An oil cylinder drives a rack that turns a tool changer's arm. How far the cylinder's flange stands off the housing pad decides the arm's angle at the end of the stroke. A pair of spacers, one on each side of the cylinder, sets this distance. Positions are from the cylinder's axis.

- Nominal distance between pad and flange: 3 mm, to be corrected by the fitter on each unit.
- Pitch radius of the pinion: 36 mm.
- Flange: 117 wide, 70 high. Its M8 screws stand at 48.5 to each side, 27 above and below the axis.
- The middle stays free for a 45 mm bore.
- Spacers must come out for correction with the screws only slackened and the cylinder in place.
- When the cylinder pulls, it presses each spacer with 2.9 kN.
- Coolant mist; 800 spacers a year.

The fitter has to take this spacer out, grind it and put it back, perhaps more than once. So its two screw slots are open toward the cylinder, and it slides out sideways past the slackened screws. The slots are 9 mm wide for M8, and a 5.5 mm strip joins the legs behind them.

Thickness is what counts: 0.1 mm moves the arm by 0.1 / 36 rad = 0.16°. Sheet of 3 mm would give the nominal distance as bought, but grinding can only thin it: a unit that needs more than 3 mm couldn't be set. So the spacer is cut from 4 mm, also a stock sheet. That leaves about 1 mm above the nominal distance, or 1.6° of the arm, and the fitter grinds each pair together to the distance that the unit needs. Laser cutting makes the outline without a tool, which 800 a year would hardly repay. Tumbling then takes off the burrs, which would hold the flange off the pad.

At 22 x 70 mm the spacer ends flush with the flange and stays 14 mm clear of the bore. Less the slots it has about 1,260 mm², so the pull gives 2,900 / 1,260 = 2.3 MPa. Its two M8 screws press harder: of class 8.8 and tightened to 25 N m, each clamps with about 16 kN, which gives 32,000 / 1,260 = 25 MPa. Mild steel is ample. It is blackened against rust; grinding bares the face again, so the fitter oils it before the spacer goes back.

CAD program (CadQuery, mm):

```python
"""Shim. The origin lies midway between its two screws, 48.5 mm from the cylinder's axis, which is toward -x."""

import cadquery as cq

SHIM_T = 4  # as cut; the fitter grinds it to suit the unit, nominally to 3
SHIM_W = 22
FLANGE_W = 117
FLANGE_SCREWS = (97, 54)
COVER = 70

# it slides out past the slackened screws
slots = (
    cq.Workplane("XY")
    .pushPoints([(-SHIM_W / 2, -FLANGE_SCREWS[1] / 2), (-SHIM_W / 2, FLANGE_SCREWS[1] / 2)])
    .slot2D(SHIM_W + 9, 9)
    .extrude(SHIM_T)
)

result = (
    cq.Workplane("XY")
    .center((FLANGE_W - FLANGE_SCREWS[0] - SHIM_W) / 2, 0)
    .rect(SHIM_W, COVER)
    .extrude(SHIM_T)
    .cut(slots)
)
```
